- Lies between a lithium pouch cell and the protection board above it, in the closed battery of a small toy.
- Cell: top face 16 x 20 mm, with rounded edges. It may swell by 0.5 mm with age.
- Board: 16.4 x 15 mm, its underside 1.5 mm above the new cell. It is centred across the cell, and its 15 mm run along it from 0.2 mm short of the cell's tab end. Solder joints of the cell's tabs stand on that underside, 6.5 mm to either side of the middle and 0.9 to 1.7 mm from the tab end.
- The board must be kept pressed against the lid above it, and the joints must never pierce the pouch. Two spring contacts push the board down through windows in the lid, 3 mm from its edge at the tab end.
- Falls of 1 m; warm from a 2.5 A discharge.
- Laid in by hand, and must not slip before the lid goes on.
- 200,000 a year.

Sharp solder joints above a soft pouch call for something that gives way but never goes flat. That is a pad of self-adhesive foam, cut on a steel-rule die, which suits a plain flat shape.

It is 2 mm thick in a 1.5 mm gap, so it starts squeezed by a quarter and pushes the board up against the lid. It must push harder than the two contacts, and with some to spare, as they press near the tab end: 12 mm from the board's far edge, while the foam's middle is only 7.5 mm from it. Below 1.6 times their force the board would tip off the lid at the tab end. Over the foam's 212 mm², each newton of theirs so takes 7.5 kPa at that squeeze. The foam's grade must be chosen by this, once the contacts' force is known. When the cell has swollen by 0.5 mm, the gap is 1 mm and the foam is squeezed by half, still a soft layer between metal and pouch.

At 15.4 x 13.8 mm it stays about half a millimetre inside the board's edges when centred under it. There it reaches only 0.1 mm past the joints, so its place along the cell matters: its edge must lie 0.2 to 0.8 mm from the cell's tab end, and 0.5 mm is the place to aim for. That is too fine to lay by eye, so the hand needs a small gauge, hooked over the cell's end between its tabs, to lay the pad against. Centred on the cell, it would end 3.1 mm from the tab end and leave both joints over bare pouch. Corners of 0.5 mm radius are easy to form in the bent rule. The adhesive holds it on the cell until the lid is closed.

The model, in CadQuery:

```python
"""Insulator."""

import cadquery as cq

INSULATOR, INSULATOR_R = (15.4, 13.8, 2), 0.5  # foam, squeezed by a quarter between cell and board, and by half once the pouch has swollen

result = (
    cq.Workplane("XY")
    .box(*INSULATOR, centered=(True, True, False))
    .edges("|Z")
    .fillet(INSULATOR_R)
)
```
